Under each rear corner of a drone's frame, a seat holds the upper end of a landing leg. Take as datum the point on the frame's flat underside where the middles of two beams cross at right angles: M5 threads lie 33 and 55 mm from it along both beams, and the leg, a 28 mm tube, runs down from it, leaning 23° away from each beam. The tube starts 14 mm along that line and has a 4.5 mm cross hole at 44 mm, level and square to the lean. A hard landing pushes up with 368 N at the foot, 328 mm below and 197 mm outside the datum; the two corners mirror each other, everything gets wet, and 600 seats a year are needed.

The leg leans equally away from both beams, so the seat is symmetrical about the plane of the lean. One moulding then fits the left and the right corner, and 600 a year share one mould. PA6-GF30 is stiff enough and does not corrode.

An angle flange, 4 mm thick, follows the two beams, and a 60 mm socket runs down along the leg. The mould opens along the leg as well: the flange's edges run parallel to it, and the bore widens from 28.3 to 29.15 mm. The M5 holes are square to the flange, not to that direction, so they are drilled afterwards. At 7.6 mm they take steel limiters, which keep the screws from crushing the nylon.

A shoulder 14 mm down stops the tube, and an M4 bolt holds it. The landing puts about 72 N m into the seat. The socket sees some 27 MPa at its shoulder, but the flange beside the screws is the weaker place and needs a drop test.

The model, in CadQuery:

```python
"""Rear leg seat."""

from math import radians, sqrt, tan
import cadquery as cq

CORNER_SCREWS = [(-33, 0), (-55, 0), (0, -33), (0, -55)]  # from where the beams' middles cross
LEG_D = 28
LEG_START = 14
LEG_LEAN = 23  # the legs lean outward both ways
SEAT_T, SEAT_D, SEAT_L, SEAT_BOLT = 4, 35, 60, 44
LIMITER_D = 7.5
CLEAR = {3: 3.4, 4: 4.5, 5: 5.5, 6: 6.6}


def rod(at, along, d, length, end_d):
    return cq.Workplane(obj=cq.Solid.makeCone(d / 2, end_d / 2, length, at, along))


def outline(points):
    """A polygon on XY; the third number rounds that corner."""
    face = cq.Face.makeFromWires(cq.Wire.makePolygon([cq.Vector(x, y, 0) for x, y, _ in points], close=True))
    for x, y, r in points:
        corner = min(face.Vertices(), key=lambda v: (v.Center() - cq.Vector(x, y, 0)).Length)
        face = face.fillet2D(r, [corner])
    return face.outerWire()


def on_seat(dx, dy):
    """A place on the frame's corner, seen from the seat."""
    return (dx + dy) / sqrt(2), (dy - dx) / sqrt(2)


def flange(inset):
    far, side, nose = -65 + inset, 13 - inset, 24 - inset
    edge = [(nose, nose, 20), (-20, nose, 10), (-30, side, 10), (far, side, 5), (far, -side, 5), (-22 + inset, -side, 5)]
    return outline([(*on_seat(x, y), r) for x, y, r in edge + [(y, x, r) for x, y, r in edge[:0:-1]]])


# The leg in its seat's own frame, whose x is the way that the leg leans.
way = cq.Vector(sqrt(2) * tan(radians(LEG_LEAN)), 0, -1).normalized()

# An angle flange under the frame's corner, with the leg's socket.
above = cq.Workplane("XY").workplane(offset=-1).rect(200, 200).extrude(100)
socket = rod(way * -16, way, SEAT_D + 1, SEAT_L + 16, SEAT_D - 0.6).cut(above)
plate = cq.Solid.makeLoft(
    [flange(0), flange(0.15).moved(cq.Location(way * (SEAT_T / -way.z)))], True
)
seat = (
    socket.union(cq.Workplane(obj=plate))
    .cut(rod(way * LEG_START, way, LEG_D + 0.3, SEAT_L - LEG_START, LEG_D + 1.15))
    .cut(rod(way * LEG_START, way * -1, LEG_D - 1.5, 28, LEG_D - 2.2))  # cored out above the leg's shoulder
)

screw_holes = (
    cq.Workplane("XY")
    .pushPoints([on_seat(*spot) for spot in CORNER_SCREWS])
    .circle((LIMITER_D + 0.1) / 2)
    .extrude(-(SEAT_T + 1))
)
bolt_hole = (
    cq.Workplane("XZ")
    .center(way.x * SEAT_BOLT, way.z * SEAT_BOLT)
    .circle(CLEAR[4] / 2)
    .extrude(SEAT_D / 2 + 1, both=True)
)

result = seat.cut(screw_holes).cut(bolt_hole)
```
